We need the rigid internal gear of a strain wave reducer, which is also its output flange. Heights count from its seat on the bearing ring, angles from that ring's filling point.

- It meshes with a thin steel gear of 160 teeth, 51.79 mm over the tips and 50.85 mm at the roots. A cam springs that gear 0.3 mm out on one axis and 0.3 mm in on the other. Those sizes hold at height 3.7; at the rear end of the mesh, height -2.5, it's 51.90 mm over the tips and springs by 0.21 mm. Its flanks slope at 32°, and its teeth end at height 7.5.
- Each cam turn must advance this part by two teeth.
- A 54 mm bore, 3 mm deep, centres it.
- On a 62 mm circle: M3 customer bolts, sixteen from 11.25° and four from 67.5°; four M3 × 8 screws from 22.5°, heads sunk; 3 mm pins at 45° and 225°.
- The customer's flange fits over 70 mm.
- Torque is 34 N·m rated, 127 momentary, in grease.
- Yearly need: 12,000.

Two teeth gained per turn on 160 means 162 here. The mating teeth are steel and slide under load, so this gear is ductile iron, which also broaches well. It's cast, turned, drilled and broached, and then its faces and pilots are ground true to the teeth.

The tips stand on 51.69 mm. That gives 0.35 mm of engagement where the thin gear is sprung out and 0.25 mm of clearance where it's drawn in, though only 0.11 mm at the rear end of the teeth. Each flank has an arc of 8 mm radius that bears, and a 0.3 mm arc at the tip that leads teeth in when torque has wound them out of step.

With their end bevels the teeth take up 10 mm, from the front face down through the spigot. Only 0.75 mm of iron is left there between tooth root and pilot. The spigot is ground to its gauged bore with 0.005 mm of play, since any offset would upset the mesh. The flange is 7.5 mm thick, and counterbores 3.3 mm deep sink the screw heads.

The part in CadQuery (millimetres):

```python
"""Circular spline. Its seat on the bearing ring, the brief's height 0, lies at z = 21.5; the front faces +z."""

import math
import cadquery as cq

SEAM = 21.5  # between inner ring and circular spline
SPLINE_FACE = 29
EDGE = 0.5  # chamfer of the outside edges
LEAD = 0.3  # lead-in of pilots and bores
SINK = 0.2  # chamfer of the holes
PILOT_PLAY = 0.005  # on the diameter: each spigot is ground to its gauged bore, so the mesh is 0.0025 off centre at most
BOLT_HOLE, SCREW_HOLE = 3.5, 3.4
FLEX_TEETH, RIGID_TEETH = 160, 162
RATIO = RIGID_TEETH / (RIGID_TEETH - FLEX_TEETH)  # 81 with the flexspline held; 80 with the circular spline held
WAVE = 0.3  # how far the cam bends the rings out on its long axis and in on its short one; a little low, which widens the mesh
MODULE, PRESSURE_ANGLE, SHIFT = 0.3, 25, 6  # of the hob, which leaves a true involute on the upper 0.2 of the tooth
TOOTH_H = 0.47
TIP_CLEARANCE, ROOT_CLEARANCE = 0.12, 0.05  # of the circular spline; its tips curve away from the hob's fillet
FLANK_R, TOUCH_DEPTH = 8, 0.18  # the flat arc bears, and meets the involute that far under its tip
TIP_ARC_R, TIP_ARC_H = 0.3, 0.12  # the tight arc leads in the teeth that the torque has wound out of step
FLANK_PLAY = 0.0025  # on the long axis; just beside it 0.0016 is left, a backlash of 25 seconds of arc
TEETH_FROM = 19
FLEX_ROOT_R = MODULE * (FLEX_TEETH / 2 + SHIFT - 1.25)
FLEX_TIP_R = FLEX_ROOT_R + TOOTH_H
RIGID_TIP_R = FLEX_ROOT_R + WAVE + TIP_CLEARANCE
RIGID_ROOT_R = FLEX_TIP_R + WAVE + ROOT_CLEARANCE
SPLINE_PILOT_D = 54
SPLINE_D, SPLINE_PCD = 70, 62
SPLINE_BOLTS, SPLINE_BOLT_ANGLE = 16, 11.25
SPARE_BOLTS, SPARE_BOLT_ANGLE = 4, 67.5
SPLINE_SCREWS, SPLINE_SCREW_ANGLE = 4, 22.5
COUNTERBORE_D, COUNTERBORE_DEPTH = 6, 3.3
DOWELS, DOWEL_ANGLE, DOWEL_D = 2, 45, 3
MOUTH_D, MOUTH_DEPTH = 53.8, 0.7  # bevel of the teeth at the face
BROACH_BORE = 51.4  # before the teeth are cut
OUTPUT_POSE = 2.5
WAVE_POSE = 74
FIRST_GAP = (WAVE_POSE + 90) / RATIO - OUTPUT_POSE  # of the circular spline, so that the teeth meet on the cam's long axis


def polar(radius, angle):
    return radius * math.cos(math.radians(angle)), radius * math.sin(math.radians(angle))


def flank_angle(radius):
    """The slope of the flexspline's involute at that radius, in radians."""
    return math.acos(MODULE * FLEX_TEETH / 2 * math.cos(math.radians(PRESSURE_ANGLE)) / radius)


def tooth_half(radius):
    """Half the thickness of a flexspline tooth at that radius."""
    hob, here = math.radians(PRESSURE_ANGLE), flank_angle(radius)
    return radius * ((math.pi / 2 + 2 * SHIFT * math.tan(hob)) / FLEX_TEETH + math.tan(hob) - hob - math.tan(here) + here)


def spline_flank(count):
    """The two arcs that bound a gap of the circular spline, each as points from tip to root. The gap lies along x, and takes a tooth that the wave has lifted."""
    touch, blend = FLEX_TIP_R - TOUCH_DEPTH, RIGID_TIP_R + TIP_ARC_H
    aside, outward = polar(FLANK_R, math.degrees(flank_angle(touch)))
    flank_centre = cq.Vector(touch + WAVE + outward, tooth_half(touch) + FLANK_PLAY + aside)
    tip_centre = flank_centre - cq.Vector(*polar(FLANK_R - TIP_ARC_R, math.degrees(math.acos((flank_centre.x - blend) / FLANK_R))))

    def arc(centre, radius, start, end):
        radii = [start + (end - start) * k / (count - 1) for k in range(count)]
        return [(r, math.degrees((centre.y - math.sqrt(radius**2 - (r - centre.x) ** 2)) / r)) for r in radii]

    return arc(tip_centre, TIP_ARC_R, RIGID_TIP_R, blend), arc(flank_centre, FLANK_R, blend, RIGID_ROOT_R)


def spline_gap(middle):
    """The edges of the gap at that angle, and of the tooth tip that follows it."""
    flank, pitch = spline_flank(3), 360 / RIGID_TEETH
    left, right = ([[cq.Vector(*polar(r, middle + side * angle)) for r, angle in arc] for arc in flank] for side in (1, -1))
    half = flank[0][0][1]
    tip = [cq.Vector(*polar(RIGID_TIP_R, middle + angle)) for angle in (half, pitch / 2, pitch - half)]
    return [
        cq.Edge.makeThreePointArc(*right[0]),
        cq.Edge.makeThreePointArc(*right[1]),
        cq.Edge.makeLine(right[1][-1], left[1][-1]),
        cq.Edge.makeThreePointArc(*reversed(left[1])),
        cq.Edge.makeThreePointArc(*reversed(left[0])),
        cq.Edge.makeThreePointArc(*tip),
    ]


rim, pilot, bore = SPLINE_D / 2, (SPLINE_PILOT_D - PILOT_PLAY) / 2, BROACH_BORE / 2

spline = (
    cq.Workplane("XZ")
    .polyline([
        (bore + EDGE, TEETH_FROM),
        (pilot - LEAD, TEETH_FROM),
        (pilot, TEETH_FROM + LEAD),
        (pilot, SEAM),
        (rim - EDGE, SEAM),
        (rim, SEAM + EDGE),
        (rim, SPLINE_FACE - EDGE),
        (rim - EDGE, SPLINE_FACE),
        (MOUTH_D / 2, SPLINE_FACE),
        (bore, SPLINE_FACE - MOUTH_DEPTH),
        (bore, TEETH_FROM + EDGE),
    ])
    .close()
    .revolve(360, (0, 0, 0), (0, 1, 0))
)

spline = (
    spline.copyWorkplane(cq.Workplane("XY", origin=(0, 0, SPLINE_FACE)))
    .polarArray(SPLINE_PCD / 2, SPLINE_BOLT_ANGLE, 360, SPLINE_BOLTS)
    .cskHole(BOLT_HOLE, BOLT_HOLE + 2 * SINK, 90)
    .polarArray(SPLINE_PCD / 2, SPARE_BOLT_ANGLE, 360, SPARE_BOLTS)
    .cskHole(BOLT_HOLE, BOLT_HOLE + 2 * SINK, 90)
    .polarArray(SPLINE_PCD / 2, DOWEL_ANGLE, 360, DOWELS)
    .cskHole(DOWEL_D, DOWEL_D + 2 * SINK, 90)
    .polarArray(SPLINE_PCD / 2, SPLINE_SCREW_ANGLE, 360, SPLINE_SCREWS)
    .cskHole(COUNTERBORE_D, COUNTERBORE_D + 2 * SINK, 90, COUNTERBORE_DEPTH)
    .polarArray(SPLINE_PCD / 2, SPLINE_SCREW_ANGLE, 360, SPLINE_SCREWS)
    .hole(SCREW_HOLE)
)

gaps = [edge for k in range(RIGID_TEETH) for edge in spline_gap(FIRST_GAP + k * 360 / RIGID_TEETH)]
broach = (
    cq.Workplane("XY")
    .add(cq.Wire.assembleEdges(gaps))
    .toPending()
    .extrude(SPLINE_FACE - TEETH_FROM)
    .translate((0, 0, TEETH_FROM))
)

result = spline.cut(broach)
```
